A warehouse robot reads codes on the floor and under the shelf above it. Two equal cameras stand back to back on its centre line, one looking down and one up, and this part holds them.

- Frame: a 96 mm round hole below the lower camera, with a flat pad on its left and right. Four M5 threads at 140 mm across by 36 mm along the robot.
- Cameras: 0.22 kg each, flange 78 x 56 mm, lens 48 mm from the flange. Four screw places at 68 x 36 mm; each camera has two clear holes and two M4 threads, so that they can be screwed to each other.
- Lower lens: 20 mm above the pads.
- Nothing, cameras included, may stand more than 126 mm above the pads.
- The cable sockets face along the robot and must stay reachable.
- 1,500 a year.

Half a kilogram of cameras needs stiffness and a true position, not strength. A strip of 3 mm 5052 aluminium, 68 mm wide, is laser-cut and bent four times into a bridge with two outward feet.

The lower lens sets the height: 20 + 48 puts the underside of the top 68 mm above the pads. The top is 3 mm thick, so the upper lens comes to 119 mm, 7 mm under the limit.

The legs stand 112 mm apart over their middle lines. Their inner faces are 6 mm outside the frame's hole, so the lower camera sees past them, and the 78 mm flange fits between with room to spare. The bridge is open along the robot, where the cables leave.

Four 4.5 mm holes in the top let the camera screws pass from one camera into the other, and clamp the sheet between them. The feet have 5.5 mm holes for the M5 screws.

The model, in CadQuery:

```python
"""Camera bridge. x runs across the robot and y along it; z is the height above the floor, and the pads lie at SEAT_Z."""

import cadquery as cq

SEAT_Z = 60
BRIDGE_T = 3.04
BRIDGE, BRIDGE_FOOT, BRIDGE_SCREWS, CAMERA_SCREWS = (112, 68, 131), 79, (140, 36), (68, 36)
CLEAR = {3: 3.4, 4: 4.5, 5: 5.5, 6: 6.6, 8: 9, 10: 11, 12: 12.5}

inner_x = (BRIDGE[0] - BRIDGE_T) / 2
outer_x = (BRIDGE[0] + BRIDGE_T) / 2

# Sheet bent to an inside radius of one thickness
strip = (
    cq.Workplane("XZ")
    .polyline([
        (-BRIDGE_FOOT, SEAT_Z),
        (-inner_x, SEAT_Z),
        (-inner_x, BRIDGE[2] - BRIDGE_T),
        (inner_x, BRIDGE[2] - BRIDGE_T),
        (inner_x, SEAT_Z),
        (BRIDGE_FOOT, SEAT_Z),
        (BRIDGE_FOOT, SEAT_Z + BRIDGE_T),
        (outer_x, SEAT_Z + BRIDGE_T),
        (outer_x, BRIDGE[2]),
        (-outer_x, BRIDGE[2]),
        (-outer_x, SEAT_Z + BRIDGE_T),
        (-BRIDGE_FOOT, SEAT_Z + BRIDGE_T),
    ])
    .close()
    .extrude(BRIDGE[1] / 2, both=True)
    .edges("|Y and (not (<Z or >Z or <X or >X))")
    .fillet(BRIDGE_T)
    .edges("|Y and (<Z or >Z) and (not (<X or >X))")
    .fillet(2 * BRIDGE_T)
)

bridge = strip.copyWorkplane(cq.Workplane("XY", origin=(0, 0, BRIDGE[2])))
for size, (width, depth) in ((5, BRIDGE_SCREWS), (4, CAMERA_SCREWS)):
    bridge = (
        bridge.copyWorkplane(cq.Workplane("XY", origin=(0, 0, BRIDGE[2])))
        .rarray(width, depth, 2, 2)
        .hole(CLEAR[size])
    )

result = bridge
```
